- Covers a 512 Hz locating transmitter on top of a sewer crawler. A locator in the street must read its magnetic field through this cover.
- It screws down over a metal post. Datum: the post's shoulder, 36 mm across, on which the cover seats.
- Above the shoulder the post has an O-ring, 25 mm bore and 2 mm cord, in the first 3 mm, then an M28 x 1 outside thread up to 11 mm.
- The transmitter stands on the post from 11 to 109.8 mm and is 20.6 mm thick.
- Its 4 mm lead leaves at the top through an M8 gland, held by a locknut inside, 11 mm wide and 2.5 mm thick. The gland's thread is 6 mm long.
- 1 bar of water outside, and knocks from pipe walls. 20 a year.

At 512 Hz an aluminium cover this thick would hold back more than half of the field. Stainless steel would take only a few per cent, but it is heavier and slower to turn, so this is plastic. Acetal takes up little water, cuts a clean thread and survives knocks. At 20 a year it is turned from bar.

From the open end, the first 3 mm are a smooth 28 mm bore. The O-ring on its 25 mm neck has 1.5 mm of room there and is squeezed by a quarter. The M28 x 1 thread follows up to 12 mm, with a relief of 28.4 mm behind it for the tool.

The room above is 21 mm wide, 0.2 mm clear round the transmitter. It ends at 113 mm, so the 2.5 mm locknut fits over the transmitter with 0.7 mm to spare. The gland's thread reaches down to 110 mm and clears it by only 0.2 mm, so a longer one won't do. The roof is 3 mm thick, with a plain 8.2 mm hole: the nut holds the gland, and no thread is cut in thin plastic. By itself this hole would let water run in past the gland's thread, so an O-ring of 8 mm bore and 1 mm cord lies under the gland's hexagon. Its recess in the roof is 10.4 mm wide and 0.75 mm deep, which squeezes it by a quarter. The hexagon is 11 mm across flats and seats on the roof round the recess, so the ring can't be crushed and the nut keeps its full 2.5 mm of thread.

Outside, it is 36 mm up to a third of its height, then tapers to 28 mm, which leaves a 3.5 mm wall at the thinnest. Water at 1 bar presses that with under 1 MPa.

The model, in CadQuery:

```python
"""Sonde case."""

import cadquery as cq

SONDE_L = 116
SONDE_ROOF = 3
GLAND_SEAT_D, GLAND_SEAT_H = 10.4, 0.75  # recess for the O-ring under the gland's hexagon, 8 mm bore and 1 mm cord
SONDE_CASE = [(28, 0), (36, 0), (36, 36), (28, SONDE_L - 3), (23, SONDE_L), (0, SONDE_L), (0, SONDE_L - SONDE_ROOF), (21, SONDE_L - SONDE_ROOF), (21, 15), (28.4, 15), (28.4, 12), (28, 12)]  # (diameter, z)

case = (
    cq.Workplane("XZ")
    .polyline([(d / 2, z) for d, z in SONDE_CASE])
    .close()
    .revolve(360, (0, 0), (0, 1))
    .faces("<Z")
    .edges()
    .chamfer(0.5)
    .faces(">Z")
    .workplane(origin=(0, 0, SONDE_L))
    .cboreHole(8.2, GLAND_SEAT_D, GLAND_SEAT_H)
)

result = case
```
